Eleven leads rise through a robot's mast into its camera ring, with slack loops hanging below. A guide at the top must carry the loops' weight, so that no plug is pulled.

- It sits on a flat aluminium disc with a 70 mm central bore. Camera blocks stand on the same face from 48 mm radius outward.
- Leads leave at these angles from the robot's left, its front being -90°: 4 mm leads at ±45°, ±135°, 68° and 90°; 4.5 mm at ±15° and 112°; 3 mm at -90°; 2 mm at 180°.
- Leads come with plugs fitted, the largest 21 × 15 mm. They must go in and out without removing plugs.
- Each lead is held by itself, without ties.
- Vibration from driving; dry, and warm in the sun.

Build rate: 200 robots a year, one guide in each.

The plugs can't pass through holes made for their leads, so every hole opens into a common middle. The guide is a flat ring, 84 mm outside and 4 mm thick, with a 40 mm bore that the largest plug passes easily.

Round the bore, at 24 mm radius, lie eleven holes, each 0.3 mm narrower than its lead: 3.7 mm for the 4 mm leads, 4.2 for 4.5, 2.7 for 3 and 1.7 for 2. A mouth of 0.7 of the lead's diameter joins each hole to the bore. The lead is pressed in sideways and snaps home, and the hole grips it. A hole as wide as its lead wouldn't squeeze it, so the lead could slide down until its loop hung on the plug.

The ring overlaps the disc by 7 mm all round the 70 mm bore. It is bonded there, and still ends 6 mm short of the camera blocks.

In printed PA12, eleven openings of four sizes cost no tooling. The lips beside the mouths, 4 mm long and about 5 mm wide or more, are too stout to spring: it is the lead's soft jacket that gives, by 30%, on its way in.

The model, in FreeCAD:

```python
"""Ring comb. Bonded on the camera carrier, it bears the weight of the loops below. The plugs pass its middle, and the leads snap into its slots."""

import math
import FreeCAD as App
import Part
from FreeCAD import Vector

LENS_ANGLES = (-135, -45, 45, 135)
IR_ANGLE = -90
# lead diameters
MAST_WAYS = {"camera 0": 4, "head motors": 4.5, "camera 3": 4, "pan home": 2,
             "zoom": 4.5, "pan motor": 4, "thermal": 4.5, "infrared lamp": 3,
             "camera 2": 4, "head": 4, "camera 1": 4}
CARRIER_BORE, RING_COMB_BORE, RING_COMB_R, RING_COMB_T = 70, 40, 24, 4
LEAD_GRIP = 0.3  # a hole is so much narrower than its lead
RING_COMB_ANGLES = {f"camera {k}": angle for k, angle in enumerate(LENS_ANGLES)} | {
    "infrared lamp": IR_ANGLE, "zoom": -15, "thermal": 15, "head": 68, "pan motor": 90, "head motors": 112, "pan home": 180}
Z = Vector(0, 0, 1)


def slot(d, angle):
    """A lead's hole with its narrower way in from the bore."""
    r, w = (d - LEAD_GRIP) / 2, 0.7 * d / 2
    neck = RING_COMB_R - math.sqrt(r ** 2 - w ** 2)
    inner = RING_COMB_R - 8
    arc = Part.Arc(Vector(neck, -w, 0), Vector(RING_COMB_R + r, 0, 0), Vector(neck, w, 0)).toShape()
    sides = Part.makePolygon([Vector(neck, w, 0), Vector(inner, w, 0), Vector(inner, -w, 0), Vector(neck, -w, 0)])
    profile = Part.Face(Part.Wire([arc] + sides.Edges))
    return profile.extrude(Z * RING_COMB_T).rotated(Vector(0, 0, 0), Z, angle)


ring = Part.makeCylinder((CARRIER_BORE + 14) / 2, RING_COMB_T)
# the bore's seam lies in the pan home slot, so it splits no face
bore = Part.makeCylinder(RING_COMB_BORE / 2, RING_COMB_T).rotated(Vector(0, 0, 0), Z, RING_COMB_ANGLES["pan home"])
ring = ring.cut(bore)
for way, angle in RING_COMB_ANGLES.items():
    ring = ring.cut(slot(MAST_WAYS[way], angle))

result = ring
Part.show(result)
```
